This beam carries one guide rail of a robot track, along one side of a welded bed section. It fits between two end flanges whose inner faces are 4,454 mm apart, and stands on feet at 965 mm pitch. An 80 mm wide rail pad is welded along the middle of its top, a 35 mm wide rack pad lies against the rail pad's inner side, and cross members meet the beam's inner side. Sheet covers hang on its outer side by M6 screws, 108 mm above its underside and 252, 987, 1,205, 1,940, 2,675, 2,893, 3,628 and 4,363 mm from one end. The passing carriage loads it with up to 17 kN, and it may sag 0.2 mm between feet. There is room for a section 180 mm high. Indoor use; 100 a year.

The job is stiffness over a 965 mm span at low weight, with flat sides to weld to. A 160 x 120 x 6 box tube in S235, stood on its narrow side, gives all of that with two saw cuts.

Its second moment is about 11.2 million mm⁴. With 17 kN in the middle of a free span, sag is 17,000 × 965³ / (48 × 210,000 × 11.2 million) = 0.14 mm, inside the 0.2 allowed. Stress is 17,000 × 965 / 4 / 140,000 = 29 MPa, so stiffness decides the section, not strength.

The 120 mm top leaves 20 mm on each side of the rail pad, 8 mm of it flat and the rest corner radius: the outer strip takes its weld, and the inner one carries the rack pad, which overhangs the beam by 15 mm and is welded to the rail pad too. The tube is cut to 4,454 mm to meet both flanges.

Eight M6 threads for the covers go straight into the outer wall. Its 6 mm gives one diameter of thread, enough for light sheet. They are tapped after welding, so that heat and shrinkage do not move them.

CAD program (build123d, mm):

```python
"""Long near beam, about its middle: its underside is z = -80, its outer side y = -60, and the cover screws are measured from its end at x = -2227."""

import math
from collections import namedtuple
from build123d import *

BED_L, END_T = 8500, 30
FRAME_X = BED_L / 2 - END_T
SPLICE_X = -270
Section = namedtuple("Section", "centre length foot_pitch")
LONG = Section((FRAME_X + SPLICE_X) / 2, FRAME_X - SPLICE_X, 965)
NEAR, FAR = -1, 1
BEAM_W = 120
BEAM_H = 160
BEAM_Z = 187
BEAM_WALL, BEAM_R = 6, 12  # box tube 160 x 120 x 6
FLANGE_T = 18
COVERS = 5
COVER_PITCH = 2 * FRAME_X / COVERS
COVERS_X = [COVER_PITCH * (k - COVERS // 2) for k in range(COVERS)]
COVER_HOLES, COVER_SCREW_Z = (-735, 0, 735), 215
COVER_SCREWS = [x + dx for x in COVERS_X for dx in COVER_HOLES]
CAM_SCREW_Z = 235
CAM_GAP = 2
STROKE = 7000
DECK_X = 3360
TRACK_RANGE = [-STROKE / 2 - DECK_X, STROKE / 2 - DECK_X]
SLOW_ZONE = 450
SWITCH_AFTER = 10
SENSORS_X = (3897, 3933)
TRIPS = [(SENSORS_X[1] + TRACK_RANGE[1] + SWITCH_AFTER, 1), (SENSORS_X[0] + TRACK_RANGE[0] - SWITCH_AFTER, -1)]
Cam = namedtuple("Cam", "length width screw_x")
LIMIT_CAM, SLOW_CAM = Cam(110, 70, 30), Cam(SLOW_ZONE + SWITCH_AFTER - CAM_GAP, 35, 180)
CAMS_X = {LIMIT_CAM: [x + end * LIMIT_CAM.length / 2 for x, end in TRIPS], SLOW_CAM: [x - end * (CAM_GAP + SLOW_CAM.length / 2) for x, end in TRIPS]}
CAM_SCREWS = [x + i * cam.screw_x for cam, places in CAMS_X.items() for x in places for i in (-1, 1)]
X = Vector(1, 0, 0)
Y = Vector(0, 1, 0)
CUT = Mode.SUBTRACT
ON_BASE = (Align.CENTER, Align.CENTER, Align.MIN)


def facing(at, way, across=None):
    """A place whose z points that way."""
    return Plane(at, x_dir=across or (Y if abs(way.X) > 0.5 else X), z_dir=way).location


def rods(d, starts, way, length, mode=Mode.ADD):
    with Locations(*[facing(at, way) for at in starts]):
        Cylinder(d / 2, length, align=ON_BASE, mode=mode)


def tube_section(w, h, wall, r, plane):
    with BuildSketch(plane) as sketch:
        RectangleRounded(w, h, r)
        RectangleRounded(w - 2 * wall, h - 2 * wall, r - wall, mode=CUT)
    return sketch.sketch


def within(section, xs):
    return [x - section.centre for x in xs if abs(x - section.centre) < section.length / 2]


def beam_holes(section, side):
    """M6 holes in a beam, as (x, y, z) on its face: covers outside; switch cams inside, on the far beam only, so none here."""
    cams = CAM_SCREWS if side == FAR else []
    return [(x, side * BEAM_W / 2, COVER_SCREW_Z - BEAM_Z) for x in within(section, COVER_SCREWS)] + [(x, -side * BEAM_W / 2, CAM_SCREW_Z - BEAM_Z) for x in within(section, cams)]


section = LONG
side = NEAR

with BuildPart() as part:
    extrude(tube_section(BEAM_W, BEAM_H, BEAM_WALL, BEAM_R, Plane.YZ), section.length / 2 - FLANGE_T, both=True)
    for at in beam_holes(section, side):
        rods(6, [at], Y * -math.copysign(1, at[1]), BEAM_WALL, CUT)

result = part.part
```
